Design the shaft by which a key winds the mainspring of a small clockwork walker.

- Datum: midway between two motor plates, 0.6 mm thick, inner faces at ±7.4 mm. The shaft turns in both; their holes will suit it.
- Key: 3 mm square socket, entering through a hole in the robot's side wall at −35 mm. The user cannot see the shaft's end well.
- Mainspring: strip 8 mm wide, from −0.8 to +7.2 mm. Its first half turn has a 3.4 mm inside radius and ends in a lip of 1 mm inside radius that needs something to hook on.
- A 0.3 mm ratchet disc with a 4.4 mm square hole must turn with the shaft, its inner face at −1.6 mm.
- Beside it a 0.8 mm wheel with a 5.3 mm bore turns freely. A pressed collar shuts both in, its face at −2.8 mm.
- Torque: 0.11 N m.
- 20,000 a year.

Six jobs sit in a row on one axis, so I order the diameters to rise from the key's end to the hub. Disc, wheel and collar then slide on from that end. C10C wire is headed: the shank extruded, the hub upset, the squares formed and trimmed in dies.

The key's end is a 2.8 mm square, 8 mm long, with a cone that finds the socket unseen. At 0.11 N m it sees about 110 / (0.208 × 2.8³) = 24 MPa. Both journals are 4 mm.

A 4.2 mm seat takes the collar up to a shoulder at −2.8 mm. From there to the hub, a 4.3 mm square is cut on a 5.2 mm round. Its flats drive the disc, and its round corners carry the free wheel.

The hub is 6.8 mm, to match the spring's first half turn. One milled step with a 1 mm nose holds the lip. Its floor lies 2.18 mm from the axis, above the 2 mm journal radius, so both journals stay whole.

CAD program (build123d, mm):

```python
"""Arbor. z runs along the shaft, from 0 midway between the motor plates, with the key's end at minus: key square, journal, the collar's seat, a square that drives the ratchet disc (the click) and on whose round corners the wheel turns, hub, pivot."""

from math import atan2, cos, degrees, radians, sin, sqrt
from build123d import *

ON_BASE = Align.CENTER, Align.CENTER, Align.MIN
PLAY = 0.1
POINT = 0.2
LEAD = 0.5
PLATE_X = 7.4
WHEEL_T = 0.8
PIVOT_L = 1.2
ARBOR_D, COLLAR_SEAT_D, WHEEL_SEAT_D, CLICK_SQUARE, HUB_D, HUB_X, ARBOR_END = 4, 4.2, 5.2, 4.3, 6.8, -1.6, -34
LIP_R = 1
KEY_SQUARE = 2.8
KEY_SQUARE_L = 8
KEY_POINT_D = 1.2
SQUARE_R = 0.4
CLICK_T = 0.3


def polar(centre, r, angle):
    return centre[0] + r * cos(radians(angle)), centre[1] + r * sin(radians(angle))


def bearing_of(a, b):
    return degrees(atan2(b[1] - a[1], b[0] - a[0]))


def stepped(start, steps, point=POINT):
    """A stepped pin from z = start, pointed at both ends."""
    with BuildPart() as pin:
        for d, end in steps:
            with Locations((0, 0, start)):
                if isinstance(d, tuple):
                    Cone(d[0] / 2, d[1] / 2, end - start, align=ON_BASE)
                else:
                    Cylinder(d / 2, end - start, align=ON_BASE)
            start = end
        if point:
            ends = pin.edges().group_by(Axis.Z)
            chamfer(ends[0] + ends[-1], point)
    return pin.part


SHAFT_END = PLATE_X - PLAY
NOSE_AT = LIP_R, sqrt((HUB_D / 2 - LIP_R) ** 2 - LIP_R**2)  # the nose joins the hub's round to the step's radial wall, and ends on the step's floor
NOSE_ANGLE = bearing_of((0, 0), NOSE_AT)
WHEEL_X = HUB_X - CLICK_T - PLAY / 2 - WHEEL_T  # the main wheel's far face
COLLAR_X = WHEEL_X - PLAY / 2  # the shoulder that the collar is pressed up to
ARBOR = ARBOR_END, [
    ((KEY_POINT_D, ARBOR_D), ARBOR_END + (ARBOR_D - KEY_POINT_D) / 2),  # the point centres the key
    (ARBOR_D, -SHAFT_END),
    ((ARBOR_D, COLLAR_SEAT_D), LEAD - SHAFT_END),
    (COLLAR_SEAT_D, COLLAR_X),
    (WHEEL_SEAT_D, HUB_X),
    (HUB_D, SHAFT_END),
    (ARBOR_D, SHAFT_END + PIVOT_L - POINT),
    ((ARBOR_D, ARBOR_D - 2 * POINT), SHAFT_END + PIVOT_L),
]
ARBOR_SQUARES = (KEY_SQUARE, ARBOR_END, ARBOR_END + KEY_SQUARE_L), (CLICK_SQUARE, COLLAR_X, HUB_X)

with BuildPart() as arbor:
    add(stepped(*ARBOR, point=0))
    for side, low, high in ARBOR_SQUARES:
        with BuildSketch(Plane.XY.offset(low)):
            Circle(HUB_D)
            RectangleRounded(side, side, SQUARE_R, mode=Mode.SUBTRACT)
        extrude(amount=high - low, mode=Mode.SUBTRACT)
    with BuildSketch(Plane.XY.offset(HUB_X)):  # the step for the spring's lip stays above both journals; milled, not nicked in the header
        with Locations(NOSE_AT):
            Polygon((-HUB_D, 0), (0, 0), polar((0, 0), HUB_D, NOSE_ANGLE), (-HUB_D, HUB_D), align=None)
            Circle(LIP_R, mode=Mode.SUBTRACT)
    extrude(amount=SHAFT_END - HUB_X, mode=Mode.SUBTRACT)

result = arbor.part
```
